The lid covers the engine bay of a small crawler, and an operator lifts it off by hand to reach fuel, oil and radiator.

Datum: the cross seam behind the lid, at the height of the sealing strip. From there the strip runs forward along both side panels and falls 101 mm over 658 mm, where the two sides meet at the nose. The opening is about 525 mm wide at the seam and 555 mm at 290 mm ahead. At the seam the fixed rear hood is 69 mm high in the middle, and the lid has to continue its shape with a gap of 4 mm.

The radiator's cap, 62 mm across, is 155 mm ahead and 30 mm up. It must be reachable with the lid on, and moves 13 mm either way when the belts are set. A latch pulls at each rear corner and a hook holds the tip. Rain and branches hit it. 500 a year.

The lid bulges across and falls toward the nose, so it is drawn: DC01, 1.2 mm thick, from a laser-cut blank that is then trimmed and pierced. Thin sheet keeps it light enough to lift off by hand.

Such a broad skin drums and dents easily. A long hollow on each side of the middle band is therefore pressed in by 5 mm. Its curve acts as a rib along the lid and needs no welded stiffeners. A facet with upright walls and sharp edges would tear the sheet at this depth. With walls at 45 degrees it would hold a puddle, as the roof falls outward by only 33 degrees there.

So each hollow is the print of a straight round bar of 80 mm radius. It is 56 mm wide and some 320 mm long, and runs out at both ends where the skin curves away from the bar. It meets the skin at 20 degrees at most, so it stretches the sheet by only 2 % across and still falls outward by more than 10 degrees. The press tool rounds its rim with a radius of 10 mm, which moves the skin by less than 0.2 mm.

The rear edge stands 2 mm ahead of the seam's middle, half of the gap. The side edges follow the falling line of the strip, so they bear on it all the way to the tip when latches and hook pull.

A slot over the radiator's cap measures 170 mm across and 100 mm front to back. With the cap moved by 13 mm, 50 - 31 - 13 = 6 mm remain in front or behind. Sideways there are 54 mm on each side for the fingers.

The part in CadQuery (millimetres):

```python
"""Lid. x to the right, y forward, z up, from the machine's origin: the seam at the height of the sealing strip is at y = 660, z = 745."""

import math
import cadquery as cq

SIDES = (-1, 1)
HOOD_T, HOOD_SEAM, HOOD_GAP = 1.2, 660, 4
FRONT_ROWS = [(HOOD_SEAM, 316, 814), (800, 319, 803), (950, 320, 785), (1080, 319, 758), (1180, 315, 727), (1255, 307, 692), (1310, 291, 652), (1345, 268, 610), (1365, 240, 570)]  # y, half width, height of the crown
NOSE_Y = FRONT_ROWS[-1][0]
LID_LINE = [(640, 748), (1400, 631)]
RADIATOR_HOLE = (0, 815)
BAR_R, BAR_LONG, BAR_FALL = 80, 400, 6.5  # the round bar whose print is the hollow beside the lid's middle band; its fall toward the nose, in degrees
BAR_AT = (264, 880, 821)  # the middle of its axis: here it sinks 5 into the skin


def hood_section(y, half, top, t, foot):
    """A section across the hood: bulged flank, shoulder crease, sloping roof edge and crown."""
    shoulder, ridge, waist = (0.82 * half - 0.6 * t, top - 62 - 0.85 * t), (0.58 * half - 0.25 * t, top - 13 - t), (half - t, top - 235)
    sill = (half + 0.02 * (waist[1] - foot) - t, foot)
    flank = cq.Edge.makeTangentArc(cq.Vector(waist), cq.Vector(waist) - cq.Vector(sill), cq.Vector(shoulder))
    bulge = flank.positionAt(0.5)
    section = (
        cq.Workplane("XZ", origin=(0, y, 0))
        .moveTo(*sill)
        .lineTo(*waist)
        .threePointArc((bulge.x, bulge.y), shoulder)
        .lineTo(*ridge)
        .threePointArc((0, top - t), (-ridge[0], ridge[1]))
        .lineTo(-shoulder[0], shoulder[1])
        .threePointArc((-bulge.x, bulge.y), (-waist[0], waist[1]))
        .lineTo(-sill[0], foot)
        .close()
        .val()
    )
    return section.fillet2D(40 - t, [v for v in section.Vertices() if v.Z > top - 100])


def even_rows(rows, count):
    """Rows at even steps along a smooth curve through the given ones, and the curve's direction at each."""
    curve = cq.Edge.makeSpline([cq.Vector(*row) for row in rows])
    return [(curve.positionAt(k / count), curve.tangentAt(k / count)) for k in range(count + 1)]


def front_body(t):
    """The front section as one solid, t inside its skin."""
    steep = lambda across_it, ahead: math.hypot(1, across_it / ahead) - 1
    rows = [(round(p.x, 3), p.y - t * steep(way.y, way.x), p.z - t * steep(way.z, way.x)) for p, way in even_rows(FRONT_ROWS, 14)]
    body = cq.Workplane(obj=cq.Solid.makeLoft([hood_section(*row, t, 300 - t) for row in rows]))
    if t:
        nose = cq.Workplane("XY", origin=(0, NOSE_Y - t, 0)).box(800, 1500 - NOSE_Y + t, 900, centered=(True, False, False))
        body = body.cut(nose)
    return body


def lid_body(t):
    """The front section with a shallow hollow pressed in on each side of the middle band. The press tool rounds the rims by 10."""
    x, y, z = BAR_AT
    pressed = front_body(t)
    for s in SIDES:
        bar = (
            cq.Workplane("XY", origin=(x * s, y, z))
            .transformed(rotate=(-90 - BAR_FALL, 0, 0))
            .circle(BAR_R + t)
            .extrude(BAR_LONG / 2, both=True)
        )
        pressed = pressed.cut(bar)
    return pressed


def front_trim():
    """The lid's panel seen from the side."""
    (y0, z0), (y1, z1) = LID_LINE
    gap, seam = HOOD_GAP / 2, HOOD_SEAM + HOOD_GAP / 2
    return [(y1, z1 + gap), (seam, z0 + (z1 - z0) * (seam - y0) / (y1 - y0) + gap), (seam, 900), (y1, 900)]


LID_OPENING = (170, 100)

trim = cq.Workplane("YZ").polyline(front_trim()).close().extrude(400, both=True)
opening = cq.Workplane("XY", origin=(*RADIATOR_HOLE, 740)).slot2D(*LID_OPENING).extrude(100)

lid = lid_body(0).cut(lid_body(HOOD_T)).intersect(trim).cut(opening)

result = lid
```
